- Coolant tank of a bench laser chiller, hung under the case's top; 2,000 a year.
- Datum: neck axis and underside of the top; x right, y rearward.
- Top: 1.5 mm sheet with a 43 mm hole, and on it a 1.5 mm gasket of 41 mm bore.
- Hanger: a 1.5 mm plate against the top's underside, with a 37 mm slot open to the right. Its cheeks, 73 mm apart in y, stop rotation.
- Cap: thread 36 × 3. Its flat liner rests 24 mm above datum and needs 0.4 mm squeeze.
- Floor: two spigots, nose 11.9 mm, flange 17 mm, at (-13, -7) and (13, 15).
- Right wall: float switch for a 23 mm hole, at y = 8, 65 mm above the inside floor.
- Filled 85 mm deep, it must lose 50 ml before the float trips.
- Room: 31 mm left, 40 mm front and rear, 120 mm down.
- Water or 20% glycol, 5 to 45 °C, an estimated 0.25 bar.

A hollow body with one narrow neck can't be cored in one piece by injection, so it is blow moulded. HDPE bears the coolant, and spigots of the same plastic can be spin welded in.

- **Volume.** The body is 60 × 72 × 105 mm with 3 mm walls. Losing 50 ml lowers the water by 50,000 / (54 × 66) = 14 mm, to 71 mm, still above the float's 65 mm.
- **Neck.** A 42 mm bead, 3 mm high, passes the sheet's hole, stretches the gasket and rests on the hanger. The 2 mm groove below it takes the 1.5 mm plate. The lip stands at 24.4 mm, which gives the liner its squeeze.
- **Rotation.** The 72 mm body has 0.5 mm of play at each cheek.
- **Holes.** They are drilled afterwards. The pinch-off seam runs along x = 0, and the 12 mm floor holes stay 7 mm clear of it.
- **Corners.** An 8 mm radius keeps the plastic from thinning there.
- **Pressure.** The plain left wall sees about 0.45 × 0.025 × 66² / 3² = 5.4 MPa, well below HDPE's yield. Creep and the wall with the float's hole are to be tested.

The part in FreeCAD (millimetres):

```python
"""Tank."""

import math

import FreeCAD as App
import Part
from FreeCAD import Vector

UP = Vector(0, 0, 1)
RIGHT = Vector(1, 0, 0)
T = 1.5
TOP = 338
CAP_H = 24
CAP_Z = 340.5
NECK_D = 36
BEAD_D, BEAD_H, CAP_TOP, LINER_T, SQUEEZE = 42, 3, 2, 2, 0.4
TANK_W, TANK_L, TANK_H, TANK_R, TANK_WALL, TANK_DROP, TANK_PLAY = 60, 72, 105, 8, 3, 5.5, 0.5
SPIGOTS = [(-13, -7), (13, 15)]
NOSE_D = 12
LOW_LEVEL = 65
FLOAT_HOLE = 23
NECK_H = CAP_Z + CAP_H - CAP_TOP - LINER_T + SQUEEZE - (TOP - T)
TANK_FLOOR = -TANK_DROP - TANK_H


def polyline(points):
    return Part.makePolygon([Vector(0, x, z) for x, z in points]).Edges


def wall_arc(x, z, start, end):
    """An arc one wall thickness away from a corner of the outside; angles in degrees."""
    points = []
    for angle in (start, (start + end) / 2, end):
        a = math.radians(angle)
        points.append(Vector(0, x + TANK_WALL * math.cos(a), z + TANK_WALL * math.sin(a)))
    return Part.Arc(*points).toShape()


def tank_form(inset, profile):
    """The tank's outside or inside; z = 0 is the underside of the bead that it hangs by."""
    w, l, h = TANK_W - 2 * inset, TANK_L - 2 * inset, TANK_H - 2 * inset
    box = Part.makeBox(w, l, h, Vector(-w / 2, -l / 2, TANK_FLOOR + inset))
    box = box.makeFillet(TANK_R - inset, box.Edges)
    neck = Part.Face(Part.Wire(profile)).revolve(Vector(0, 0, 0), UP, 360)
    return box.fuse(neck).removeSplitter()


r, step = NECK_D / 2, -T - TANK_PLAY
outside = polyline([(0, -20), (r + 6, -20), (r + 6, -TANK_DROP), (r + 2.5, -TANK_DROP), (r + 2.5, step), (r, step), (r, 0),
                    (BEAD_D / 2, 0), (BEAD_D / 2, BEAD_H), (r, BEAD_H), (r, NECK_H), (0, NECK_H), (0, -20)])

# The inside keeps the wall thickness all along the neck, with rounds at the outside's inner corners
bore = r - TANK_WALL
throat = r + 2.5 - TANK_WALL
shoulder = -TANK_DROP - TANK_WALL
step_angle = math.degrees(math.acos((r - throat) / TANK_WALL))
bead_angle = math.degrees(math.asin(BEAD_H / 2 / TANK_WALL))
step_z = step - TANK_WALL * math.sin(math.radians(step_angle))
inside = (
    [wall_arc(r + 2.5, -TANK_DROP, 270, 180)]
    + polyline([(throat, -TANK_DROP), (throat, step_z)])
    + [wall_arc(r, step, 180 + step_angle, 180)]
    + polyline([(bore, step), (bore, 0)])
    + [wall_arc(r, 0, 180, 180 - bead_angle), wall_arc(r, BEAD_H, 180 + bead_angle, 180)]
    + polyline([(bore, BEAD_H), (bore, NECK_H + TANK_WALL), (0, NECK_H + TANK_WALL), (0, -20 + TANK_WALL),
                (r + 6 - TANK_WALL, -20 + TANK_WALL), (r + 6 - TANK_WALL, shoulder), (r + 2.5, shoulder)])
)

holes = [Part.makeCylinder(NOSE_D / 2, TANK_WALL, Vector(x, y, TANK_FLOOR), UP) for x, y in SPIGOTS]
holes.append(Part.makeCylinder(FLOAT_HOLE / 2, TANK_WALL,
                               Vector(TANK_W / 2 - TANK_WALL, 8, TANK_FLOOR + TANK_WALL + LOW_LEVEL), RIGHT))

part = tank_form(0, outside).cut(tank_form(TANK_WALL, inside))
for hole in holes:
    part = part.cut(hole)

result = part.removeSplitter()
Part.show(result)
```
